Two of these keep a lead-screw nut central and stop it from turning as it travels. Take the screw's axis as datum.

Four square tubes run parallel to it at 0, 90, 180 and 270 degrees, with their inner faces 64 mm out. Nylon shoes slide on those faces. Each shoe is 38 mm wide and 14 mm long along the axis, and has a 4.68 mm slot, open towards the axis, whose bottom lies at 58 mm radius. This part must push into the slots and hold the shoes sideways.

The nut's body is 28 mm in diameter and passes through the middle of one plate; through the other passes the nose of a spacer sleeve, of the same diameter. Four M5 screws on a 38 mm circle, at 45 degrees to the tubes, clamp the stack.

Each plate is also the target of an inductive limit switch, M8, which looks along the axis at the arm at 180 degrees, 48 mm out, and trips at 3 mm. The arm must be solid there.

Each plate takes half the nut's torque, about 10 N m. The space is greasy and warm. 60 a year.

A flat cross does all of this, so I laser it from 4.76 mm 5052-H32 plate. That thickness is nominally 0.08 mm over the shoe's slot, so that a shoe pushes on and stays while the carriage is handled. Rolled plate can be nearly 0.2 mm off either way, which would leave a shoe loose or very tight. So measure each batch of plate, and mill the shoes' slots 0.08 mm under it.

Each arm is 46 mm wide. Its end has a notch 38.2 mm wide with its floor at 58 mm radius. The horns beside it reach 61.5 mm, which holds the shoe sideways and stays 2.5 mm off the tube. Torque reaches the tubes at the shoes' edges: 10 / (4 × 0.019) = about 130 N each, little for the plate or the nylon.

The centre hole is 28.3 mm, clear of the nut and of the sleeve's nose. Only 2.1 mm of metal remains between it and each 5.5 mm screw hole, so those four are drilled rather than burnt. A 16 mm hole in each arm saves a little weight. It ends 42 mm out, 2 mm short of the limit switch's face, and should grow no larger.

CAD program (CadQuery, mm):

```python
"""Guide plate. Each arm has a notch that holds a shoe."""

import cadquery as cq

CLEAR = {3: 3.4, 4: 4.5, 5: 5.5, 6: 6.6, 8: 8.5}
TUBE_R = 64
NUT_D = 28
NUT_PCD = 38
GUIDE_T = 4.76
GUIDE_ARM = 46
GUIDE_R = 58
SHOE = (38, 14, 54.5, TUBE_R - 0.15)  # width, length, inner and outer radius; it bears on the tube's face towards the axis

arm, notch = GUIDE_ARM / 2, SHOE[0] / 2 + 0.1
tip = GUIDE_R + 3.5

# Two crossed bars make the four arms
bar = cq.Workplane("XY").rect(2 * arm, 2 * tip).extrude(GUIDE_T).edges("|Z").fillet(1)
plate = bar.union(bar.rotate((0, 0, 0), (0, 0, 1), 90))
plate = (
    plate.edges("|Z")
    .edges(cq.selectors.BoxSelector((-arm - 1, -arm - 1, -1), (arm + 1, arm + 1, GUIDE_T + 1)))
    .fillet(6)
)

plate = (
    plate.faces(">Z").workplane(origin=(0, 0, GUIDE_T))
    .hole(NUT_D + 0.3)
    .polarArray(34, 0, 360, 4).hole(16)
    .polarArray(NUT_PCD / 2, 45, 360, 4).hole(CLEAR[5])
    # Shoe notches, open at the ends of the arms
    .polarArray(tip, 0, 360, 4).rect(2 * (tip - GUIDE_R), 2 * notch).cutThruAll()
)

result = plate
```
